Two landing skids, one on each side, carry a 163 g quadcopter: 100,000 a year. The same piece must fit either side. The worst case is a fall from 1 m onto grass, 1.6 J in all, so 0.8 J into each skid.

Use the body's centre on the ground as datum, x outward, y along the body. The body's underside has two flat pads at x 32, y ±32, z 59.5. Each has a pocket 7.25 mm along x by 3.55 mm along y and 6.1 mm deep. Beside each, at x 24.4, is a hole for a 1.7 x 5 mm thread-forming screw. A camera hangs in the middle and reaches out to x 21 and down to z 6, so stay outside x 25 below z 50. The aircraft should stand steadily on an uneven table.

The skid has to act as a spring, so it is one bowed rod of PP that can bend far without breaking. It cannot take the whole fall as a spring: the rod holds about 2200 mm³ of PP, and even if all of its length were bent to the yield point (33 MPa, with a modulus of 1400 MPa), it would store 2200 x 33² / (2 x 1400) / 4 = 214 mJ, about 0.2 J of the 0.8 J. The grass and a lasting bend in the rod must take the rest, and once the body has sunk 6 mm the camera strikes the ground too. The rod runs down from one pad, along the ground and up to the other. On the way it bows out from x 32 to 41, which widens the stance and keeps it clear of the camera.

The rod's section is an ellipse, 3.8 x 3.3 mm along the ground, growing to about 7.5 mm wide at the top, where a sideways landing bends it most. The ground rail is about 3.5 mm higher in its middle, so the skid stands near its two ends.

A 7 x 3.3 mm peg, 5.5 mm long, carries the bending into each pocket. The screw only keeps the peg in, through a flange 1.5 mm thick with an open fork. The piece is symmetrical, so it fits both sides. The injection mould parts along the middle of the rod. The 1 m fall has to be tested, with the camera fitted and at its lowest, before the mould is made.

CAD program (CadQuery, mm):

```python
"""Skid."""

import math
import cadquery as cq

CLEAR = 1.9
LEG, LEG_TOP, LEG_SCREW, LEG_FLANGE = 32, 59.5, 24.4, 1.5
PEG = (7, 3.3)
PEG_LONG = 5.5
SKID_X, SKID_WIDE = 41, 3.8
LEG_WIDE, SKID_THICK, TAPER_END = 7.6, 3.3, 12  # the legs widen from this height up
SKID_PATH = [(LEG, LEG_TOP - 1), (33, 47), (35.5, 32), (38, 17), (37.5, 6.3), (29, 1.8), (15, 3.8), (0, 5.3)]  # y and z


def tan(degrees):
    return math.tan(math.radians(degrees))


def pad(size, root, end, at, draft, corner, edge):
    """A block along z, of that size at its end and wider toward its root, with round corners and a round edge at its end."""
    long = end - root
    more = long * tan(draft)
    outline = cq.Sketch().rect(size[0] + 2 * more, size[1] + 2 * more).vertices().fillet(corner + more)
    return (
        cq.Workplane("XY", origin=(*at, root))
        .placeSketch(outline)
        .extrude(long, taper=draft)
        .faces(">Z")
        .edges()
        .fillet(edge)
    )


def skid_bow(z):
    """How far out the skid stands at that height: upright at the pegs and at the rail."""
    t = min(max((SKID_PATH[0][1] - z) / (SKID_PATH[0][1] - 6.5), 0), 1)
    return LEG + (SKID_X - LEG) * t * t * (3 - 2 * t)


def under(x):
    return (x, LEG_TOP - LEG_FLANGE + (abs(x - LEG) - LEG + LEG_SCREW + 1.5) * tan(0.8))


def make_foot():
    # a flange, forked for its screw, and the peg
    flange = (
        cq.Workplane("XY", origin=(0, 0, LEG_TOP))
        .polyline([
            (LEG_SCREW - 2.2, -2.5), (LEG, -2.8), (LEG + 4.8, -2.5),
            (LEG + 4.8, 2.5), (LEG, 2.8), (LEG_SCREW - 2.2, 2.5),
        ])
        .close()
        .extrude(-2 * LEG_FLANGE)
        .edges("|Z and >X")
        .fillet(2.2)
    )
    fork = (
        cq.Workplane("XY", origin=(LEG_SCREW, 0, LEG_TOP))
        .moveTo(0, -CLEAR / 2)
        .threePointArc((CLEAR / 2, 0), (0, CLEAR / 2))
        .lineTo(-3, CLEAR / 2 + 0.1)
        .lineTo(-3, -CLEAR / 2 - 0.1)
        .close()
        .extrude(-2 * LEG_FLANGE)
    )
    # its underside has draft
    side = (
        cq.Workplane("XZ")
        .polyline([under(LEG - 11), under(LEG), under(LEG + 6), (LEG + 6, LEG_TOP), (LEG - 11, LEG_TOP)])
        .close()
        .extrude(5, both=True)
    )
    peg = pad(PEG, LEG_TOP, LEG_TOP + PEG_LONG, (LEG, 0), 0.6, 1.5, 0.6)
    return flange.cut(fork).intersect(side).union(peg)


def make_skid():
    half = [(skid_bow(z), y, z) for y, z in SKID_PATH]
    points = half + [(x, -y, z) for x, y, z in half[-2::-1]]
    path = cq.Edge.makeSpline(
        [cq.Vector(*p) for p in points],
        tangents=[cq.Vector(0, 0, -1), cq.Vector(0, 0, 1)],
        scale=False,
    )
    sections = []
    for t in (k / 40 for k in range(41)):
        center = path.positionAt(t)
        rise = max(center.z - TAPER_END, 0) / (LEG_TOP - TAPER_END)
        wide = SKID_WIDE + (LEG_WIDE - SKID_WIDE) * rise**1.3
        sections.append(
            cq.Wire.makeEllipse(wide / 2, SKID_THICK / 2, center, path.tangentAt(t), cq.Vector(1, 0, 0))
        )
    skid = cq.Workplane(obj=cq.Solid.makeLoft(sections))
    foot = make_foot()
    return skid.union(foot.translate((0, LEG, 0))).union(foot.translate((0, -LEG, 0)))


result = make_skid()
```
